- The left half of a drone's fixed tailplane, 145 mm long, between the centreline and the left boom's end piece. It also holds the elevator's servo.
- Datum: leading edge at the centreline, mid-height.
- The section is symmetrical, 104 mm long and 10% thick, elevator included.
- A right half of the same section and length is glued on at the centreline. It has no servo, and carries the elevator's middle hinge; the outer hinges are in the end pieces. A 4 mm carbon tube with a 2.1 mm bore runs through both halves, 15 mm back, and 26 mm into each end piece.
- The elevator hinges 70 mm back, with a round nose 7.2 mm across, 25° each way.
- The end piece has a pocket 50 mm back: 10.2 mm long, 4.2 high, 11.7 deep. An M2 screw crosses it from above, 6.5 mm in.
- Servo: 23 x 12 mm, upright, shaft 47 mm back and 134 mm out, case ahead of it. Its lead leaves the outboard side.
- Air load: 3 N on each half.
- Outdoors, -20 to 40 °C; 60 a year.

Both halves together carry 6 N over 290 mm, which bends the tube by 6 x 290/8 = 218 N mm at the centreline. Over its 5.8 mm³ that is 38 MPa, so the tube alone would do, and the shell can be 0.8 mm PA12.

A web along the tube and a rib at mid-length keep the skins in shape. Sleeves at both ends guide the tube in a 4.3 mm bore. The rear edge is hollowed to clear the elevator's nose by 0.6 mm.

A tongue, 10 x 11.5 x 4 mm, enters the boom's end piece. One M2 screw in an insert holds it there, so the tail can come off again.

The servo is deeper than the tailplane, so its pocket goes right through, with shelves for the lugs. A notch at the pocket's outboard side lets the servo be lowered with its lead attached.

It is printed in nylon powder, standing on the centre rib; windows in the ribs let the powder out.

The model, in build123d:

```python
"""Tailplane left.

The origin is the aircraft's, with x forward, y to the left and z up: the leading edge at the centreline lies at x = -516, z = 11.
"""

import math
from build123d import *

SKIN = 0.8
EDGE = 0.9                       # thickness of the trailing edges
BOOM_Z = 11
TAIL = (0, -516, -620, BOOM_Z, BOOM_Z, 0.10, 0)


def foil_point(station, u, side, wall=0):
    """A point of a NACA four-digit section, u squared along its chord, above (1) or below (-1), `wall` under the skin."""
    y, nose, tail, nose_z, tail_z, thick, camber = station

    def outer(v):
        s, chord = v * v, nose - tail
        half = 5 * thick * chord * (0.2969 * v - 0.126 * s - 0.3516 * s ** 2 + 0.2843 * s ** 3 - 0.1036 * s ** 4) + EDGE / 2 * s
        return Vector(nose - s * chord, y, nose_z + (tail_z - nose_z) * s + camber * chord * 4 * s * (1 - s) * (1.2 - 0.4 * s) + side * half)

    along = (outer(u + 0.001) - outer(u - 0.001)).normalized()
    return outer(u) + Vector(-along.Z, 0, along.X) * wall * side


def foil_z(station, x, side):
    return foil_point(station, math.sqrt((station[1] - x) / (station[1] - station[2])), side).Z


def foil_points(station, side, wall=0, count=9):
    """Points from nose to tail; a room starts where its two sides part, and ends where it is 0.8 high."""
    high = lambda u: foil_point(station, u, 1, wall).Z - foil_point(station, u, -1, wall).Z
    first, last = 0, 1
    while wall and high(first + 0.002) < 0:
        first += 0.002
    while wall and high(last) < 0.8:
        last -= 0.002
    nose = (foil_point(station, first, 1, wall) + foil_point(station, first, -1, wall)) / 2
    return [nose, *(foil_point(station, first + (last - first) * k / (count - 1), side, wall) for k in range(1, count))]


def two_curves(upper, lower):
    curves = [Edge.make_spline(points, parameters=list(range(len(points)))) for points in (upper, lower)]
    return Wire([*curves, Edge.make_line(upper[-1], lower[-1])])


def foil(station, wall=0):
    return two_curves(foil_points(station, 1, wall), foil_points(station, -1, wall))


def foil_loft(stations, wall=0):
    return Solid.make_loft([foil(s, wall) for s in stations], ruled=len(stations) == 2)


def tailplane(y0, y1, wall=0):
    return foil_loft([(y0, *TAIL[1:]), (y1, *TAIL[1:])], wall)


CUT = Mode.SUBTRACT
FAR = 700                        # beyond every piece
UP, DOWN, FORE, AFT, LEFT, RIGHT = (Vector(v) for v in ((0, 0, 1), (0, 0, -1), (1, 0, 0), (-1, 0, 0), (0, 1, 0), (0, -1, 0)))


def block(x=(-FAR, FAR), y=(-FAR, FAR), z=(-FAR, FAR)):
    return Solid.make_box(*(max(r) - min(r) for r in (x, y, z)), Plane((min(x), min(y), min(z))))


def about(middle, width):
    return middle - width / 2, middle + width / 2


def rod(start, end, d, d_end=None):
    way = Vector(end) - Vector(start)
    if d_end is None:
        return Solid.make_cylinder(d / 2, way.length, Plane(start, z_dir=way))
    return Solid.make_cone(d / 2, d_end / 2, way.length, Plane(start, z_dir=way))


def bore(mouth, way, d, depth, lead_in=0):
    """A hole from its mouth along `way`, with a chamfer at the mouth."""
    mouth = Vector(mouth)
    hole = rod(mouth, mouth + way * depth, d)
    return hole + rod(mouth, mouth + way * lead_in, d + 2 * lead_in, d) if lead_in else hole


SLIDE = 0.3
RIB, FRAME, SLEEVE = 0.9, 3, 8   # end ribs, depth of the frames under the skin, length of the spar sleeves
MAIN_SPAR, REAR_SPAR = (-46, 15, 10), (-138, 12.5, 8)   # x, z, diameter
M2_HOLE = 3
PILOT = 1.7                      # for 2.2 tapping screws
SERVO_X = (-6, 17)
SERVO_WIDE = 12
SERVO_LUGS = (-10.5, 21.5)
SERVO_HOLES = (-8.3, 19.3)


def spar_rod(spar, y0, y1, more):
    x, z, d = spar
    return rod((x, y0, z), (x, y1, z), d + more)


def bay(stations, front, back, inset=FRAME):
    """A window through ribs and frames; a positive `front` counts from the leading edge."""
    wires = []
    for station in stations:
        x0 = station[1] - front if front > 0 else front
        xs = [x0 + (back - x0) * k / 3 for k in range(4)]
        upper, lower = ([Vector(x, station[0], foil_z(station, x, side) - side * inset) for x in xs] for side in (1, -1))
        wires.append(Wire([Edge.make_spline(upper, parameters=[0, 1, 2, 3]), Edge.make_line(upper[-1], lower[-1]),
                           Edge.make_spline(lower[::-1], parameters=[0, 1, 2, 3]), Edge.make_line(lower[0], upper[0])]))
    return Solid.make_loft(wires, ruled=True)


def spar_seats(y0, y1, spars=(MAIN_SPAR, REAR_SPAR), web=MAIN_SPAR):
    """The shear web, and a sleeve for each spar behind both end ribs."""
    sleeves = [spar_rod(spar, *span, SLIDE + 2 * SKIN) for spar in spars for span in ((y0, y0 + SLEEVE), (y1 - SLEEVE, y1))]
    return [block(about(web[0], SKIN), (y0, y1)), *sleeves]


def spar_bores(y0, y1, spars=(MAIN_SPAR, REAR_SPAR), less=0):
    return [bore((x, y0, z), LEFT, d - less + SLIDE, y1 - y0, 0.4) for x, z, d in spars]


def less(body, tools):
    with BuildPart() as room:
        add(body)
        for tool in tools:
            add(tool, mode=CUT)
    return room.part


TAIL_Y = 145
TAIL_SPAR = (-531, BOOM_Z, 4)
TAIL_SHROUD, ELEVATOR_X = -583, -586
ELEVATOR_R = foil_z(TAIL, ELEVATOR_X, 1) - BOOM_Z - 0.1
TAIL_SCREW = (-566, 151.5)
TAIL_TONGUE = (10, 11.5, 4)
ELEVATOR_SERVO = (-563, 134, 10)     # it stands upright, its case ahead of the shaft
ELEVATOR_LEAD_X, ELEVATOR_NOTCH = -552, (7, 1.6)         # its lead slides in through a notch beside the case: length, depth
TAIL_BAYS = ((-537, -559), (4, -526.5))                  # windows in the tailplane's ribs


def tail_pin(y0, y1, d):
    return rod((ELEVATOR_X, y0, BOOM_Z), (ELEVATOR_X, y1, BOOM_Z), d)


def tail_cove(y0, y1, wall=0):
    return tail_pin(y0, y1, 2 * (ELEVATOR_R + 0.6 + wall)) + block((TAIL_SHROUD + wall, -FAR), (y0, y1))


def tail_tongue(play=0):
    long, wide, high = TAIL_TONGUE
    return block(about(TAIL_SCREW[0], long + play), (TAIL_Y - 1, TAIL_Y + wide + play), about(BOOM_Z, high + play))


def tail_windows(y0, y1):
    return [bay([(y0, *TAIL[1:]), (y1, *TAIL[1:])], *span, 2) for span in TAIL_BAYS]


def tailplane_half(solid=()):
    solid = [*spar_seats(0, TAIL_Y, [TAIL_SPAR], TAIL_SPAR), block(y=about(TAIL_Y / 2, SKIN)), tail_cove(-2, TAIL_Y + 2, SKIN), *solid]
    with BuildPart() as piece:
        add(tailplane(0, TAIL_Y))
        add(less(tailplane(RIB, TAIL_Y - RIB, SKIN), solid), mode=CUT)
        add(tail_windows(-1, TAIL_Y + 1), mode=CUT)
        add(tail_cove(-1, TAIL_Y + 1), mode=CUT)
        add(tail_tongue())
        add(bore((*TAIL_SCREW, 0), UP, M2_HOLE, 20), mode=CUT)
        add(spar_bores(0, TAIL_Y, [TAIL_SPAR]), mode=CUT)
    return piece.part


x, y, z = ELEVATOR_SERVO
lugs = (x + SERVO_LUGS[0], x + SERVO_LUGS[1])
with BuildPart() as piece:
    add(tailplane_half([block((lugs[0] - 1.4, lugs[1] + 1.4), about(y, SERVO_WIDE + 3))]))
    for end, edge in zip(lugs, SERVO_X):             # shelves for the servo's lugs
        add(block((end, x + edge), about(y, 7), (z - 5.5, z)))
    add(block((x + SERVO_X[0] - 0.15, x + SERVO_X[1] + 0.15), about(y, SERVO_WIDE + SLIDE)), mode=CUT)
    add(block((lugs[0] - 0.2, lugs[1] + 0.2), about(y, SERVO_WIDE + SLIDE), (z, FAR)), mode=CUT)
    add(block(about(ELEVATOR_LEAD_X, ELEVATOR_NOTCH[0]), (y, y + SERVO_WIDE / 2 + ELEVATOR_NOTCH[1]), (z, FAR)), mode=CUT)
    add([bore((x + hole, y, z), DOWN, PILOT, 8) for hole in SERVO_HOLES], mode=CUT)

result = piece.part
```
